At the nose of a teaching robot a micro servo hangs shaft down and turns an ultrasonic sensor. This part holds the servo. The datum is the servo's shaft axis at the part's top face, x forward.

- Two posts below, M3, 5.5 mm across flats, at x = −24, y = ±10.5.
- Servo: a neck 11 mm across passes down round the shaft. Its flange sits on 4 mm spacers, with M2 screws at x = 8.25 and −19.75.
- The sensor head turns 90° each way and, in front, keeps at least 15 mm from the axis at the part's height.
- Pupils knock the sensor: allow 10 N downward, 31 mm in front of the axis.
- Servo torque: 0.15 N m at stall.
- Dry room; 2,000 a year.

Everything mounts on one level, so a flat plate will do, laser cut from 5052 and anodised.

It is held at its rear end only, and the knock decides the thickness. At the rear servo screw the 10 N has a lever of 51 mm. The section there is 17 mm wide less a 2.4 mm hole. In 2 mm sheet that gives 507 / (14.6 × 2² / 6) = 52 MPa, well below the yield of about 190 MPa.

The nose ends 12 mm in front of the axis with 3 mm corner radii. Its farthest point is then 13.6 mm out, inside the sensor head's sweep.

An 11.4 mm hole lets the servo's neck through. At the rear the plate widens into two round lugs of 3.6 mm radius, just enough to reach the posts. They share the servo's torque: 0.15 / 0.021 = 7 N each.

The part in build123d (millimetres):

```python
"""Pan plate."""

from build123d import *

M2_HOLE = 2.4
M3_HOLE = 3.4
PLATE_T = 2
PAN_X, NOSE_POST = 75, (51, 10.5)
PAN_PLATE_W, PAN_PLATE_NOSE, PAN_LUG_R = 17, 12, 3.6
MICRO_X = (-17, 5.5)
MICRO_NECK_D = 11
MICRO_HOLES = 28
MICRO_MID = sum(MICRO_X) / 2
MICRO_SCREWS = [(MICRO_MID + side * MICRO_HOLES / 2, 0) for side in (1, -1)]


def span(x, width, radius=0):
    """A rectangle from x[0] to x[1], even about the x axis."""
    with BuildSketch() as sketch:
        with Locations((sum(x) / 2, 0)):
            Rectangle(x[1] - x[0], width)
        if radius:
            fillet(sketch.vertices(), radius)
    return sketch.sketch


def holes(rows):
    with BuildSketch() as sketch:
        for x, y, d in rows:
            with Locations((x, y)):
                Circle(d / 2)
    return sketch.sketch


x, y = NOSE_POST[0] - PAN_X, NOSE_POST[1]
with BuildPart() as part:
    with BuildSketch():
        add(span((x, PAN_PLATE_NOSE), PAN_PLATE_W, 3))
        with Locations((x, 0)):
            SlotCenterToCenter(2 * y, 2 * PAN_LUG_R, rotation=90)
        add(holes([(0, 0, MICRO_NECK_D + 0.4), (x, y, M3_HOLE), (x, -y, M3_HOLE)] + [(*p, M2_HOLE) for p in MICRO_SCREWS]), mode=Mode.SUBTRACT)
    extrude(amount=-PLATE_T)

result = part.part
```
